Near each end of a robot's rods a pin crosses the 19.5 mm round shank and carries a roller on either side, on which a spring's wire hooks pull with 30 N each. Measured from the shank's centre, its 6 mm cross hole has an 8 mm spot face at 8.5 mm on one side; the rollers (5.2 mm bore) lie from 10 to 18 mm on both sides, each followed by a 1 mm washer and a 4 mm DIN 6799 clip, and the hooks pull at 16.9 mm. The rollers turn to and fro with every pick in a dry, dusty room, and 960 pins are needed a year.

Rollers that rock at every pick want a smooth journal that doesn't rust, so the pin is turned from 303 stainless, which cuts freely.

Both journals are 5 mm, which leaves 0.2 mm of play in the rollers. At the shank's surface the bending is 30 N × 7.2 mm, or about 18 MPa, so the size follows the standard washer and clip rather than the load.

The middle is a land ground to 6.015 mm for a press fit in the 6 mm hole. A 7.6 mm collar lands on the spot face and ends the pressing at the right depth, so both rollers sit equally far out. A small relief beside the collar lets the grinding wheel run out.

The clip grooves begin 19.1 mm from the centre, which leaves roller and washer 0.35 mm of end play from the shank's face. The pin is 43 mm long, with chamfered ends for threading on the rollers.

CAD program (FreeCAD, mm):

```python
"""Spring pin. A journal for a roller at each end; between them the land that is pressed in, and its collar toward +z."""

import FreeCAD as App
import Part
from FreeCAD import Vector

SIDES = (-1, 1)
SLEEVE_D = 19.5
PIN_D = 5
PIN_L = 43
LAND_D = 6
LAND_PRESS = 0.015
COLLAR_D = 7.6
COLLAR_SEAT = 8.5
PIN_RELIEF = 0.8
CLIP_GROOVE_D = 4
CLIP_T = 0.7
ROLLER_FROM = 10
ROLLER_L = 8
WASHER_T = 1
CLIP_AT = ROLLER_FROM + ROLLER_L + WASHER_T + 0.1


def half_section(points):
    """A turned piece's outline, as (radius, z), ready to revolve."""
    return Part.Face(Part.makePolygon([Vector(r, 0, z) for r, z in points + points[:1]]))


journal, land, collar, shank, end = PIN_D / 2, (LAND_D + LAND_PRESS) / 2, COLLAR_D / 2, SLEEVE_D / 2, PIN_L / 2
pin = half_section([(0, -end), (journal - 0.4, -end), (journal, 0.4 - end), (journal, -shank), (land - 0.3, -shank), (land, 0.6 - shank), (land, COLLAR_SEAT - PIN_RELIEF),
                    (land - 0.2, COLLAR_SEAT - PIN_RELIEF), (land - 0.2, COLLAR_SEAT), (collar, COLLAR_SEAT), (collar, shank), (journal, shank), (journal, end - 0.4), (journal - 0.4, end), (0, end)]).revolve(Vector(0, 0, 0), Vector(0, 0, 1), 360)
for side in SIDES:
    base, direction = Vector(0, 0, side * CLIP_AT), Vector(0, 0, side)
    ring = Part.makeCylinder(PIN_D, CLIP_T + 0.05, base, direction)
    ring = ring.cut(Part.makeCylinder(CLIP_GROOVE_D / 2, CLIP_T + 0.05, base, direction))
    pin = pin.cut(ring)

result = pin.removeSplitter()
Part.show(result)
```
